Two spray nozzles hang side by side from one drop tube on a drone, 290 mm apart. This part carries them.

The tube is 20 x 1 mm, upright, with a 3.4 mm cross hole 11 mm above its lower end. Take that hole as datum. The bolt through it also holds a hose splitter against the part's side. The splitter's centre is 14 mm above the datum, and two 6 mm hoses leave it, one to each nozzle, from ports whose mouths are 3 mm above the datum.

A nozzle comes up from below with an M12 x 1 stem, 36 mm long from its shoulder. A hose elbow screws on top and needs 8 mm of that thread; the elbow's port is 15 mm above its foot. Hoses should run downhill.

Crop may push a nozzle tip, 87 mm below the nozzle's shoulder, with 30 N from any side. Farm chemicals, sun. 1,200 a year.

Two arms, a socket and two bosses in one piece suit a moulding in PA6-GF30, which is stiff and light at the end of a long drop.

The hub is 27 mm across, with a 20.1 mm socket whose floor is 11 mm below the datum, where the tube stands. The M3 hole is drilled after moulding. Bosses are 28 mm high, the 36 mm stem less the elbow's 8 mm. Their feet lie 54 mm below the datum, so the elbow ports come 11 mm below it and the hoses fall 14 mm from the splitter's mouths.

The arms are 17 mm wide and 22 mm high, cored from below to 2.5 mm walls. In plain sideways bending, 30 N over 131 mm gives about 7 MPa. An open channel twists easily, though, and the nozzle tip hangs well below it. Eight thin ribs in each arm therefore zigzag between the walls. Twist under a knock still has to be tested.

CAD program (CadQuery, mm):

```python
"""Wide yoke."""

import math
import cadquery as cq

def tan(a): return math.tan(math.radians(a))


BOTH = (1, -1)
CLEAR = {3: 3.4, 4: 4.5, 5: 5.5}  # ISO 273 medium
DRAFT = 0.6  # bores of mouldings
STEM_D = 20
YOKE_WIDE = 145
YOKE_FALL = 40
YOKE_FLOOR = 11
YOKE_HUB_D, YOKE_LOW, YOKE_TOP, BRANCH_W, BRANCH_H, YOKE_WALL = 27, -14, 18, 17, 22, 2.5
BOSS_D, BOSS_H = 20, 28
RIB_T, RIB_PITCH = 1.4, 14
PORT = 12


def turned(profile):
    """Revolves (diameter, height) points about the z axis."""
    points = [(d / 2, z) for d, z in profile]
    return cq.Workplane("XZ").polyline(points).close().revolve(360, (0, 0, 0), (0, 1, 0))


def drafted_bore(d, floor, mouth):
    return [(0, floor), (d, floor), (d + 2 * abs(mouth - floor) * tan(DRAFT), mouth), (0, mouth)]


def yoke_line(span):
    """x and z along the underside of a yoke."""
    half = [(YOKE_HUB_D / 2 + 1, YOKE_LOW), (span - BOSS_D / 2 - 1, YOKE_LOW - YOKE_FALL), (span, YOKE_LOW - YOKE_FALL)]
    return [*[(-x, z) for x, z in half[::-1]], *half]


def branch_section(x, z, wall):
    low = -2 * bool(wall)
    height = BRANCH_H - wall - low
    arch = cq.Sketch().trapezoid(BRANCH_W - 2 * wall, height, 88).vertices(">Y").fillet(6.5 - wall)
    return arch.moved(cq.Location((0, z + low + height / 2, x)))


def branches(span, wall):
    sections = [branch_section(x, z, wall) for x, z in yoke_line(span)]
    return cq.Workplane("YZ").placeSketch(*sections).loft(ruled=True)


def yoke_skin(span):
    hub = turned([(0, YOKE_LOW), (YOKE_HUB_D, YOKE_LOW), (YOKE_HUB_D - 1, YOKE_TOP), (0, YOKE_TOP)])
    skin = branches(span, 0).union(hub).cut(turned(drafted_bore(STEM_D + 0.1, -YOKE_FLOOR, YOKE_TOP)))
    boss = turned([(0, 0), (BOSS_D, 0), (BOSS_D - 1, BOSS_H), (0, BOSS_H)])
    port = turned(drafted_bore(PORT + 0.3, 0, BOSS_H))
    for s in BOTH:
        at = (s * span, 0, YOKE_LOW - YOKE_FALL)
        skin = skin.union(boss.translate(at)).cut(port.translate(at))
    return skin


def yoke_channels(span):
    """The branches are cored from below, with a zigzag of ribs against twist."""
    near, far, low = YOKE_HUB_D / 2 - 1.5, span - BOSS_D / 2 + 0.5, YOKE_LOW - YOKE_FALL - 5
    reach = (
        cq.Workplane("XZ")
        .polyline([(near, low), (far, low), (far - 1.5, YOKE_TOP), (near + 1.5, YOKE_TOP)])
        .close()
        .extrude(BRANCH_W, both=True)
    )
    rooms = branches(span, YOKE_WALL).intersect(reach)

    bottom, top = -10, BRANCH_H + 6
    rib = (
        cq.Workplane("XY", origin=(0, 0, bottom))
        .rect(2 * BRANCH_W, RIB_T + 2 * bottom * tan(DRAFT))
        .workplane(offset=top - bottom)
        .rect(2 * BRANCH_W, RIB_T + 2 * top * tan(DRAFT))
        .loft()
    )
    (x0, z0), (x1, z1) = yoke_line(span)[3:5]
    count = int((x1 - x0) / RIB_PITCH)
    for k in range(count):
        x = (x0 + x1) / 2 + (k - (count - 1) / 2) * RIB_PITCH
        z = z0 + (z1 - z0) * (x - x0) / (x1 - x0)
        rooms = rooms.cut(rib.rotate((0, 0, 0), (0, 0, 1), 55 * (-1) ** k).translate((x, 0, z)))
    return rooms.mirror("YZ", union=True)


span = YOKE_WIDE
cross_hole = cq.Workplane("XZ").circle(CLEAR[3] / 2).extrude(YOKE_HUB_D, both=True)

result = yoke_skin(span).cut(yoke_channels(span)).cut(cross_hole)
```
